What holds a soft bellows above the back of a finger, yet lets it be fitted after all sewing is done? That is this part: 27 to a glove, 540,000 a year.

Datum: the bellows' axis. Its neck is 10.4 mm in diameter, soft and 6 mm long. At 13 of the 27 clips it is plain, with a 1 mm wall; at the other 14, two lengths of bellows are lapped and bonded under the clip, and the wall is 1.6 mm. On both sides of it stand folds 16.5 mm across. The glove's stretch cloth lies 10.5 mm below the axis, over digits with an outside radius of 9.5 to 12 mm or over the flatter hand. The part is sewn to this cloth by a tacking machine with a long, upright needle, before the bellows is there.

The bellows is then pushed in by hand from the side. Under pressure it lifts away from the finger with up to 10 N and pushes sideways with less than 3 N.

The large force points up and the small one sideways, so the ring is closed on top and open at the side. Its top is 2.7 mm thick. The throat is 8.2 mm wide and flattens the 10.4 mm neck by 2.2 mm on its way through. I estimate 10 N to snap a plain neck in or out, against the 3 N side thrust. Stiffness against flattening goes with the cube of wall over mean radius, so a lapped neck has up to (1.6/4.4)³ / (1/4.7)³ = 5 times as much: it holds better, but may need up to 50 N to push in, which is hard by hand. Push and pull tests on both kinds of neck must confirm it. If the lapped necks prove too stiff for the thumb, they are pressed home with hand pliers: one jaw, 5 mm wide, reaches the neck between the folds, and the other bears on the collar's closed side, so the stitches carry none of the force. The throat flares outward to lead the neck in.

The collar is 6 mm wide, to fit between the folds. Its post is cored from below, which leaves front and back walls of about 1.7 mm. The solid shoulders between post and ring are up to 4 mm thick and cool last.

The foot is 11 × 14.6 mm and hollowed to a 16 mm radius, so it sits astride the finger; the stitches draw the cloth up to it. Four upright 1.2 mm holes stand with their centres 3 mm clear of the collar, so the needle can pass.

Acetal is tough and slippery, and moulds quickly at this number. A slide forms the foot.

CAD program (CadQuery, mm):

```python
"""Clip. Its throat flattens a neck by 2.2: about 10 N snap a plain neck in or pull it out, and up to 50 N a lapped one, against a side thrust of under 3 N."""

import math
import cadquery as cq

NECK_R = 5.2
CLIP_W, CLIP_R = 6, 7.9
NECK_CATCH = 1.1
JAW_LEAD = 0.8
POST_H = 10.5  # the bellows' axis above the cloth
FOOT_W, FOOT_T, SADDLE_R, FOOT_SET = 11, 1.6, 16, 0.2  # a clip's foot, which its stitches draw into the cloth
STITCH_D, STITCH_Y, STITCH_ROWS, STITCH_RIM = 1.2, 2.8, (6, 9), 1.3  # upright holes, 3 clear of the collar, for a tacking machine with a long needle
DRAFT = math.tan(math.radians(1))


def rib(length, height, thick):
    """A drafted rib along X, standing on z = 0."""
    grow = 1.2 * height * DRAFT
    return (
        cq.Workplane("XY")
        .rect(length + grow, thick + grow)
        .workplane(offset=height)
        .rect(length, thick)
        .loft(ruled=True)
    )


def collar():
    """The arch round the neck and the post under it, drawn in Y and Z."""
    foot, bevel = (FOOT_W / 2 - 0.4, 0.5 - POST_H), CLIP_R * 0.45
    side = [foot, (CLIP_R, -bevel), (CLIP_R, bevel), (bevel, CLIP_R)]
    return (
        cq.Workplane("YZ", origin=(-CLIP_W / 2, 0, 0))
        .polyline(side + [(-y, z) for y, z in side[::-1]])
        .close()
        .extrude(CLIP_W)
        .edges("|X")
        .filter(lambda e: e.Center().z > -CLIP_R)
        .fillet(4)
        .faces("|X")
        .edges()
        .filter(lambda e: e.Center().z > 0.6 - POST_H)
        .chamfer(0.4)
    )


def collar_opening(seat, catch):
    """The seat, and the throat toward the thumb with its lead-in; the bellows' lift bears on the closed top."""
    half, mouth = seat - catch, seat + JAW_LEAD
    throat = (
        cq.Workplane("YZ", origin=(-CLIP_W, 0, 0))
        .polyline([(0, -half), (3.5, -half), (CLIP_R + 1, -mouth), (CLIP_R + 1, mouth), (3.5, half), (0, half)])
        .close()
        .extrude(2 * CLIP_W)
    )
    return cq.Workplane("YZ", origin=(-CLIP_W, 0, 0)).circle(seat).extrude(2 * CLIP_W).union(throat)


def stitches(behind, ahead):
    """The thread holes of a foot with so many rows behind and ahead of its collar."""
    return [(x, side * STITCH_Y) for x in [*(-x for x in STITCH_ROWS[:behind]), *STITCH_ROWS[:ahead]] for side in (1, -1)]


def post_pocket():
    """Cores the post out from below."""
    return (
        rib(FOOT_W - 4, POST_H - CLIP_R + 1.5, CLIP_W - 3.4)
        .rotate((0, 0, 0), (0, 0, 1), 90)
        .translate((0, 0, -POST_H - 1))
    )


def saddle(rows, holes):
    """A foot that sits astride the finger; rows are (x, how far it has tapered)."""
    sections = [
        cq.Workplane("YZ", origin=(x, 0, -POST_H - taper / 2)).rect(FOOT_W - taper, 2 * FOOT_T - taper).val()
        for x, taper in rows
    ]
    finger = (
        cq.Workplane("YZ", origin=(-2 * STITCH_ROWS[-1], 0, -POST_H - FOOT_SET - SADDLE_R))
        .circle(SADDLE_R)
        .extrude(4 * STITCH_ROWS[-1])
    )
    threads = (
        cq.Workplane("XY", origin=(0, 0, -POST_H - 1.5 * FOOT_T))
        .pushPoints(holes)
        .circle(STITCH_D / 2)
        .extrude(3 * FOOT_T)
    )
    return cq.Workplane(obj=cq.Solid.makeLoft(sections, True)).cut(finger).cut(threads)


seat = NECK_R
catch = NECK_CATCH
rows = 1

reach = STITCH_ROWS[rows - 1] + STITCH_RIM
result = (
    collar()
    .cut(collar_opening(seat, catch))
    .union(saddle([(-reach, 0.4), (0, 0), (reach, 0.4)], stitches(rows, rows)))
    .cut(post_pocket())
)
```
